The floor of a sideboard drawer, for table linen and cutlery.

- Inside the box it spans 482.9 mm between the sides and 328 mm from front to back.
- All four walls have a groove, 3.5 mm wide and 5 mm deep. Its lower edge is 8.25 mm above the underside of the box.
- It slides in from the front before the drawer front is fitted.
- Load: 30 N, spread out, for years. Nothing may hang below the box.
- The upper face is in view and gets wiped; it should need no finishing.
- 9,000 a year, at low cost.

A plain rectangle of white-coated MDF does this with a single operation on the panel saw. At 3 mm thick it slides freely in the 3.5 mm grooves.

The sheet measures 491.9 × 337 mm. It enters each groove by 4.5 mm and leaves 0.5 mm at the end, so a sheet cut slightly large does not force the box open.

The sag sets the rating. Supported on four edges, 30 N spread over 483 × 328 mm bends it by about 0.082 × 0.00019 × 328⁴ / (2,700 × 3³) = 2.5 mm. Creep may double that to 5 mm, which still stays above the box's lower edge, 8.25 mm down. A clearly heavier load would use up that room, so 3 kg is the limit for this thickness.

The part in CadQuery (millimetres):

```python
"""Drawer bottom."""

import cadquery as cq

WIDTH = 1660
BOARD = 15
THIN = 3
BAY = (WIDTH - 4 * BOARD) / 3
WALL = 12
BOX_BACK_Y = 334
SLIDE_ROOM = 13.2
BOX_W = BAY - 2 * SLIDE_ROOM - 2 * WALL
GROOVE_D = 5
TONGUE = GROOVE_D - 0.5
BOX_FLOOR_W, BOX_FLOOR_L = BOX_W + 2 * TONGUE, BOX_BACK_Y - WALL / 2 + 2 * TONGUE

result = cq.Workplane("XY").box(
    BOX_FLOOR_W, BOX_FLOOR_L, THIN, centered=(True, False, False)
)
```
